A floor robot's brush roller carries two flexible wipers between its rows of bristles. Design the wiper. With two per robot, that's 200,000 a year.

Take sizes from the roller's axis. The core holds each wiper in a groove 1.64 mm wide, measured square to the axis, with a flat floor at 9.1 mm and its lips at 11.1 mm. The groove is a shallow V along the roller. It lies 4.5 mm to one side of the centre plane at mid-length and 4.5 mm to the other side at 65 mm from the middle. The wiper is bonded in.

The floor passes at 17.5 mm from the axis, and the wiper should drag on it lightly along its whole length. The fixed parts around the roller start at 19 mm. It turns at 1,200 rpm, on grit, hair and damp patches. In a jam it may see 11 N at its edge.

It has to bend at every turn and stand up to grit, so I press it in natural rubber. It needs no insert, since the groove holds it.

The strip is 1.6 mm thick and 130 mm long and follows the V. That leaves 0.04 mm in the groove for the adhesive. Two millimetres are held, and up to 6.9 mm stand free to flex.

The outer edge lies at 18 mm, so it wipes the floor by 0.5 mm and clears the fixed parts by 1 mm. I shape that edge as part of a cylinder about the roller's axis. If it were flat at 18 mm, the middle and the ends, which lie 4.5 mm off the centre plane, would reach √(18² + 4.5²) = 18.6 mm and press twice as deep as the parts between.

Because of the V, the blade meets the floor bit by bit and not all at once.

CAD program (OpenSCAD, mm):

```openscad
// Roller blade.

$fn = 180;

ROLLER_R = 19;
BLADE_T = 1.6;
BLADE_HALF = 65;
BLADE_SWEEP = 4.5;
BLADE_SEAT = 9.1;

// The shallow V in which a blade lies, seen from above; the roller's axis is y.
module swept(width, half = BLADE_HALF) {
    line = [for (y = [-half, 0, half]) [BLADE_SWEEP * (2 * abs(y) / BLADE_HALF - 1), y]];
    polygon(concat(
        [for (p = line) [p.x + width / 2, p.y]],
        [for (i = [2:-1:0]) [line[i].x - width / 2, line[i].y]]
    ));
}

module roller_rod(r, y0, y1) {
    translate([0, y1, 0])
        rotate([90, 0, 0])
            cylinder(r = r, h = y1 - y0);
}

module roller_blade() {
    intersection() {
        translate([0, 0, BLADE_SEAT])
            linear_extrude(ROLLER_R + 1 - BLADE_SEAT)
                swept(BLADE_T);
        roller_rod(ROLLER_R - 1, -80, 80);
    }
}

roller_blade();
```
